One side plate of a small monorail trolley carries two free wheels and hangs the hoist frame. Datum: midway between the axles, x along the track, y up.

- Axles with 14 mm seats at x ±84, y 0. Each wheel takes up to 1.6 kN, 31 mm off the plate's inner face.
- Two 20 mm load pins at x ±50, y -57.5.
- Four M12 barrel switches at x ±100, y 82.5 and x ±125, y 54.5, with nuts on both faces.
- Two catch lugs 8 thick, welded to the inner face at x ±140, from y -28.5 to 1.5.
- 30 a year, in damp air.

The wheels overhang, so the plate works mostly in bending: 1.6 kN at 35 mm, measured to the middle of the plate's thickness, is 56 N m. Taking 100 mm of plate for each axle, 8 mm S235 sees 56,000 x 6 / (100 x 64) = 52.5 MPa.

A flat laser-cut plate can hold everything. It is 300 long, to reach behind the catch lugs. The lower edge passes 27 below the pin centres, which leaves about 17 of metal under each hole. At each end a horn rises to y = 100 to carry two switches, and between the horns the edge drops to 38 to save weight.

The axle seats are reamed to 14, since they set the wheels square. The pin holes are 20.25 and the switch holes 12.5, which are clearances that the laser can cut.

CAD program (FreeCAD, mm):

```python
"""Idle plate."""

import math

import FreeCAD as App
import Part
from FreeCAD import Vector

BEAM_Z = 1525  # underside of the beam
FLANGE_T = 8
RUNWAY_Z = BEAM_Z + FLANGE_T
STATION_Z = 1648
END_Z = 1620
WHEELBASE = 168
WHEEL_D = 65
AXLE_Z = RUNWAY_Z + WHEEL_D / 2
SIDE_T = 8
SIDE_L = 300
AXLE_SEAT = 14
PIN_HOLE = 20.25
PIN_PITCH = 100
SLEEVE_D = 30
PIN_Z = BEAM_Z - 2 - SLEEVE_D / 2  # the load pins carry 30 mm sleeves, which stand 2 under the beam and stop the trolley from tipping
STATION_PITCH, END_PITCH = 200, 250  # between the two station sensors, and between the two end sensors
SENSOR_HOLE = 12.5
SIDES = (-1, 1)


def holes(d, points, z0=-30, z1=30):
    return [Part.makeCylinder(d / 2, z1 - z0, Vector(x, y, z0)) for x, y in points]


def outline(corners):
    """A face through corners (x, y, radius), all of them rounded."""
    points = [Vector(x, y, 0) for x, y, radius in corners]
    arcs = []
    for i, (x, y, radius) in enumerate(corners):
        p = points[i]
        a = (points[i - 1] - p).normalize()
        b = (points[(i + 1) % len(points)] - p).normalize()
        half = a.getAngle(b) / 2
        setback = radius / math.tan(half)
        middle = p + (a + b).normalize() * (radius / math.sin(half) - radius)
        arcs.append((p + a * setback, middle, p + b * setback))
    edges = []
    for i, (start, middle, end) in enumerate(arcs):
        edges.append(Part.Arc(start, middle, end).toShape())
        edges.append(Part.LineSegment(end, arcs[(i + 1) % len(arcs)][0]).toShape())
    return Part.Face(Part.Wire(edges))


AXLES = [(s * WHEELBASE / 2, 0) for s in SIDES]
SENSORS = [(s * pitch / 2, z - AXLE_Z) for pitch, z in ((STATION_PITCH, STATION_Z), (END_PITCH, END_Z)) for s in SIDES]
PIN_HOLES = [(s * PIN_PITCH / 2, PIN_Z - AXLE_Z) for s in SIDES]


def side_plate(top):
    """From the middle between the axles: x along the track, y up; top is the right half of its upper edge."""
    right = [(80, PIN_Z - AXLE_Z - 27, 15), (SIDE_L / 2, -30, 15), *top]
    side = outline(right + [(-x, y, r) for x, y, r in reversed(right)]).extrude(Vector(0, 0, SIDE_T))
    return side.cut(holes(AXLE_SEAT, AXLES) + holes(PIN_HOLE, PIN_HOLES))


plate = side_plate([(SIDE_L / 2, 60, 15), (115, 100, 15), (82, 100, 12), (60, 38, 12)])  # a horn at each end carries two sensors
plate = plate.cut(holes(SENSOR_HOLE, SENSORS))

result = plate
Part.show(result)
```
